A robot's foot has two identical side openings, so that its supply cable can enter from either side. This part closes the unused one.
- The opening is 54 × 24 mm, in the middle of a flat recess 78.6 × 34.6 mm and 3 mm deep with 4.3 mm corner radii.
- Four M3 threads lie at ±33 and ±12 mm from the recess's centre.
- A rubber gasket of 40 Shore A lies under the part, 1 mm thick and squeezed to 0.8. It must stay squeezed between the screws, which are 66 mm apart.
- Dust and splashes outside (IP54); the part may stand up to 1 mm out of the recess.
- 300 a year.

A flat plate does this job, so it is laser cut from 5052 sheet, tumbled and painted. No tool is needed for 300 a year.

The outline is 78 × 34 with 4 mm corners, which leaves 0.3 all round in the recess. Four 3.4 mm holes take the M3 screws.

Thickness matters because the gasket pushes back between screws 66 mm apart. Stiffness goes with the cube of thickness, so a 1.5 mm plate would have only a fifth of the stiffness of this 2.5 mm one and would ease the squeeze in the middle. With the gasket at 0.8 the plate's face stands 0.3 out of the recess, within the limit. The screw heads stay outside on the flat face, so the plate needs no countersinks.

The model, in CadQuery:

```python
"""Blank plate."""

import cadquery as cq

CLEAR = {2: 2.4, 2.5: 2.9, 3: 3.4, 4: 4.5}
PLATE_W = 78
PLATE_H = 34
PLATE_T = 2.5
PLATE_R = 4
PLATE_HOLES = [(u, v) for u in (-33, 33) for v in (-12, 12)]

result = (
    cq.Workplane("XY")
    .box(PLATE_W, PLATE_H, PLATE_T, centered=(True, True, False))
    .edges("|Z")
    .fillet(PLATE_R)
    .faces(">Z")
    .workplane(origin=(0, 0, PLATE_T))
    .pushPoints(PLATE_HOLES)
    .hole(CLEAR[3])
)
```
